Design the moving half of the fold in a drone arm. It joins the outer tube to the hinge, and folds 114 degrees for transport. From the joint's centre, with x outward and z up:

- Pivot: vertical, at y = -29, on an 8.97 mm brass sleeve. The fixed half leaves a slot 30.6 mm high there, with a wall at x = -9.2.
- Cone: the fixed half carries the +y half of a cone from x = 12 to 36, 48.6 mm across at x = 36, widening inward at 3.5 degrees a side. Its flat leans 2 degrees about x = 24. You carry the other half.
- Collar: it wedges both halves together on an M48 x 3 thread, which lies at x = 53 to 76 when new and up to 5 mm further in when worn. Vibration must not loosen it.
- Outer tube: carbon, 40 mm outside, from x = 39, with a vertical 3.6 mm cross hole at x = 45.

Full thrust is 172 N at x = 410. Power leads pass inside. Yearly need: 1,800.

All of the 70 N m (172 N x 0.41 m) can reach the knuckle through one neck if the collar does not help, so the neck governs. I make it solid and blend it into the half cone with radii of 10 and 9 mm. My estimate is 76 MPa there, and 87 at the skin, where A380 yields at 160; a load test must confirm it.

The shape is die-cast with three slides. Seat, thread and ring groove are then turned. The thread starts at x = 48, so the collar can advance its 5 mm as the cones wear.

A groove of 46 mm diameter between cone and thread takes an O-ring, which brakes the shut collar.

The carbon tube is bonded in a 40.1 mm seat, 38 mm long. Two 3 mm pins are pressed into 2.98 mm holes at x = 45 and stand free in the tube's larger ones, so that the epoxy fills the gap. The half cone's bore is 36 mm, wide enough for the leads.

CAD program (CadQuery, mm):

```python
"""Hinge nose."""

import math
import cadquery as cq

DRAFT = 1  # degrees, on mouldings
PIVOT_Y = -29
PIVOT_D = 9
KNUCKLE_D = 17
KNUCKLE_H = 30
KNUCKLE_SEAM, KNUCKLE_SEAM_Z = (1.2, 0.6), 5  # two grooves part the knuckle into three bands
EAR_H = 50
SEAT_D, CABLE_BORE = 40.1, 34
CONE_X = (12, 36)
CONE_D = 48.6
CONE_SLOPE = 3.5
SPLIT_SLOPE = 2
NOSE_STOP = 39
NOSE_END = 77
NOSE_PIN_X = 45
NOSE_PIN_HOLE = 2.98
NOSE_CONE_X, NOSE_BORE = (CONE_X[0] + 0.2, CONE_X[1] + 0.1), 36
NECK_Y, NECK_ROOT, NECK_FLARE = -9, 10, 9  # its inner side; the radii that blend it into the half cone, over and under it and outside
LOCK_D = 48
LOCK_RING, LOCK_GROOVE = (46, 1.5), (40.5, 2)  # an O-ring, squeezed by a fifth, brakes the shut collar: groove's diameter and cord, its place and width
SIDES = (-1, 1)


def tan(degrees):
    return math.tan(math.radians(degrees))


def turned(points):
    """A closed outline, revolved about the X axis."""
    return cq.Workplane("XY").polyline(points).close().revolve(360, (0, 0, 0), (1, 0, 0))


def cone_r(x):
    """Radius of the locking cone, of which base and nose each carry one half."""
    return CONE_D / 2 + (CONE_X[1] - x) * tan(CONE_SLOPE)


def split_y(x):
    """The plane between the half cones, which is the fold's open stop."""
    return (x - sum(CONE_X) / 2) * tan(SPLIT_SLOPE)


def nose_seat(bottom, mouth):
    return turned([(NOSE_STOP, 0), (NOSE_STOP, bottom / 2), (NOSE_END - 0.8, mouth / 2), (NOSE_END, mouth / 2 + 0.8), (NOSE_END, 0)])


def nose_bore():
    """The cable way through the half cone; it runs on past the neck, and hollows that to the same round."""
    tip, back, bore = NOSE_CONE_X[1], -KNUCKLE_D, NOSE_BORE / 2
    return turned([(back, 0), (back, bore + (tip - back) * tan(DRAFT)), (tip, bore), (tip, 0)])


def nose_neck():
    """From the knuckle to the half cone, out of which its outer side flares."""
    start = NOSE_CONE_X[0]
    foot = (start + 1, cone_r(start) - 0.15)
    brim = (foot[0] - NECK_FLARE, foot[1] + NECK_FLARE)
    reach = NECK_FLARE * math.sqrt(0.5)
    flare = (
        cq.Workplane("XY")
        .moveTo(*foot)
        .threePointArc((foot[0] - reach, brim[1] - reach), brim)
        .lineTo(-KNUCKLE_D, brim[1])
        .lineTo(-KNUCKLE_D, 0)
        .lineTo(foot[0], 0)
        .close()
        .revolve(360, (0, 0, 0), (1, 0, 0))
    )
    return (
        cq.Workplane("XY")
        .polyline([(-4, PIVOT_Y + 6), (5, PIVOT_Y - 5), (start + 0.8, PIVOT_Y + 2), (start + 0.8, NECK_Y), (start - 3, NECK_Y)])
        .close()
        .extrude(KNUCKLE_H / 2, taper=DRAFT)
        .mirror("XY", union=True)
        .intersect(flare)
    )


def knuckle_seams(radius):
    """V grooves round the knuckle's outer half."""
    wide, deep = KNUCKLE_SEAM
    z = KNUCKLE_SEAM_Z
    return (
        cq.Workplane("XZ")
        .polyline([(deep - radius, z), (-radius - deep, z - wide), (-radius - deep, z + wide)])
        .close()
        .revolve(135, (0, 0, 0), (0, 1, 0))
        .mirror("XY", union=True)
        .translate((0, PIVOT_Y, 0))
    )


def hinge_nose_body():
    """The folding half before its seat and holes: knuckle, neck, half cone and the lock's thread."""
    start, tip = NOSE_CONE_X
    knuckle, half, root = KNUCKLE_D / 2 - 0.3, KNUCKLE_H / 2, start + NECK_ROOT
    body = turned([(start, 0), (start, cone_r(start)), (tip, cone_r(tip)), (tip + 2, LOCK_D / 2), (NOSE_END - 1.5, LOCK_D / 2),
                   (NOSE_END, LOCK_D / 2 - 1.5), (NOSE_END, 0)])
    upper_half = (
        cq.Workplane("XY", origin=(0, 0, -EAR_H))
        .polyline([(start, split_y(start)), (tip, split_y(tip)), (tip, 40), (start, 40)])
        .close()
        .extrude(2 * EAR_H)
    )
    cable_way = turned([(tip, 0), (tip, CABLE_BORE / 2 + 0.1), (NOSE_STOP, CABLE_BORE / 2), (NOSE_STOP, 0)])
    # the half cone's end is set back over and under the neck, and blends into it
    setback = (
        cq.Workplane("XZ")
        .pushPoints([(root - EAR_H / 2, s * (half + EAR_H / 2)) for s in SIDES])
        .box(EAR_H, EAR_H, 2 * EAR_H)
        .edges("|Y")
        .fillet(NECK_ROOT)
    )
    barrel = (
        cq.Workplane("XY")
        .moveTo(0, PIVOT_Y)
        .circle(knuckle)
        .extrude(half, taper=DRAFT)
        .mirror("XY", union=True)
    )
    return (
        body.cut(upper_half)
        .cut(cable_way)
        .cut(setback)
        .union(barrel)
        .union(nose_neck())
        .cut(nose_bore())
        .cut(knuckle_seams(knuckle))
    )


ring_groove = (
    cq.Workplane("XY")
    .moveTo(LOCK_GROOVE[0], LOCK_RING[0] / 2 + LOCK_RING[1] / 2)
    .rect(LOCK_GROOVE[1], LOCK_RING[1])
    .revolve(360, (0, 0, 0), (1, 0, 0))
)
pivot_hole = (
    cq.Workplane("XY", origin=(0, PIVOT_Y, -EAR_H))
    .circle(PIVOT_D / 2)
    .extrude(2 * EAR_H)
)
pin_hole = (
    cq.Workplane("XY", origin=(NOSE_PIN_X, 0, -EAR_H))
    .circle(NOSE_PIN_HOLE / 2)
    .extrude(2 * EAR_H)
)

result = (
    hinge_nose_body()
    .cut(nose_seat(SEAT_D, SEAT_D))
    .cut(ring_groove)
    .cut(pivot_hole)
    .cut(pin_hole)
)
```
